- An adjusting screw pushes this part to load two nested springs in a hydraulic valve. It also keeps the oil in.
- Datum: the inner end of its 24 mm seal bore, distances outward toward the screw.
- The bore runs to 14.5, then flares open. Inward of 0 a 45° cone narrows it to 22, and that is the inward stop.
- A cap's flat floor at 18.0 is the outward stop. Travel between the stops: 9.5 mm.
- Springs on the inner side: outer 14 inside, 21 outside; inner 8.8 inside, 13.2 outside, standing 2 mm further in.
- Screw: M8, flat 5.5 mm point, on the axis.
- O-ring available: 19.8 × 2.4.
- 160 bar on the spring side, air on the other. With the springs, 8.1 kN on the screw.
- With the cap off, a fitter must be able to pull it out.
- Yearly need: 5,000.

The two stops and the 9.5 mm travel set the body at 9 mm long, with a 0.5 mm bevel that lands on the cone. Its 23.94 diameter leaves 0.03 mm all round, too little for the ring to squeeze into.

The groove is 20.1 across and 3.2 wide, and squeezes the cord by 19%. It sits so that its outer edge is still 0.2 mm inside the bore when the plunger is fully out.

Steps of 13.6 and 8.4 centre the springs. A blind M3 hole in the back takes a screw to draw the part out, and being blind it leaks nothing. The adjusting screw bears on the ring round that hole: 8.1 kN over 15.7 mm² is about 515 N/mm², so the C45 is induction hardened there. The thread starts 2 mm down, below the hard face.

The model, in FreeCAD:

```python
"""Plunger. Z = 0 is the face that the outer spring bears on, and +Z points inward, against the brief's distances."""

import FreeCAD as App
import Part
from FreeCAD import Vector
from math import radians, tan

POINT = 118
SEAL_BORE = 24
CAP_D = 36
PLUNGER_D, PLUNGER_L, PLUNGER_BEVEL = SEAL_BORE - 0.06, 9, 0.5  # its bevel stops on the 45 degree cone at the inner end of the seal bore
GROOVE_D = 20.1
GROOVE_W = 3.2
GROOVE_AT = -5.3
PULL_D = 3
PULL_CORE = 2.5
PULL_TAPPED = 7.5
PULL_DEPTH = 9.5
PULL_CLEAR_D, PULL_CLEAR = 3.2, 2  # the thread starts under the hardened face
STEP_D, STEP_L, SPIGOT_D, SPIGOT_L = 13.6, 2, 8.4, 6  # centre the two springs
SPIGOT_LINE = [(SPIGOT_D - 2, SPIGOT_L), (SPIGOT_D, SPIGOT_L - 1), (SPIGOT_D, STEP_L),
               (STEP_D - 0.6, STEP_L), (STEP_D, STEP_L - 0.3), (STEP_D, 0)]
PLUNGER_RIM = [(PLUNGER_D - 2 * PLUNGER_BEVEL, 0), (PLUNGER_D, -PLUNGER_BEVEL)]
PLUNGER_BACK = [(PLUNGER_D - 0.6, -PLUNGER_L), (PLUNGER_D, 0.3 - PLUNGER_L)]


def turned(outline):
    """An outline revolved about Z, solid to the axis."""
    points = [Vector(0, 0, outline[0][1])]
    points += [Vector(d / 2, 0, z) for d, z in outline]
    points += [Vector(0, 0, outline[-1][1]), points[0]]
    face = Part.Face(Part.makePolygon(points))
    return face.revolve(Vector(0, 0, 0), Vector(0, 0, 1), 360)


def sleeve(inner, outer, z, length):
    base = Vector(0, 0, z)
    return Part.makeCylinder(outer / 2, length, base).cut(Part.makeCylinder(inner / 2, length, base))


def point_length(d):
    return d / 2 / tan(radians(POINT / 2))


def drilled(z, d, depth):
    """What a twist drill takes out, depth to its tip."""
    straight = depth - point_length(d)
    shank = Part.makeCylinder(d / 2, straight, Vector(0, 0, z))
    tip = Part.makeCone(d / 2, 0, point_length(d), Vector(0, 0, z + straight))
    return shank.fuse(tip)


plunger = turned(SPIGOT_LINE + PLUNGER_RIM + PLUNGER_BACK[::-1])
plunger = plunger.cut(sleeve(GROOVE_D, CAP_D, GROOVE_AT, GROOVE_W))
for d, depth in ((PULL_CORE, PULL_DEPTH), (PULL_CLEAR_D, PULL_CLEAR + point_length(PULL_CLEAR_D))):
    plunger = plunger.cut(drilled(-PLUNGER_L, d, depth))
plunger = plunger.cut(Part.makeCylinder(PULL_D / 2, PULL_TAPPED, Vector(0, 0, -PLUNGER_L)))

result = plunger
Part.show(result)
```
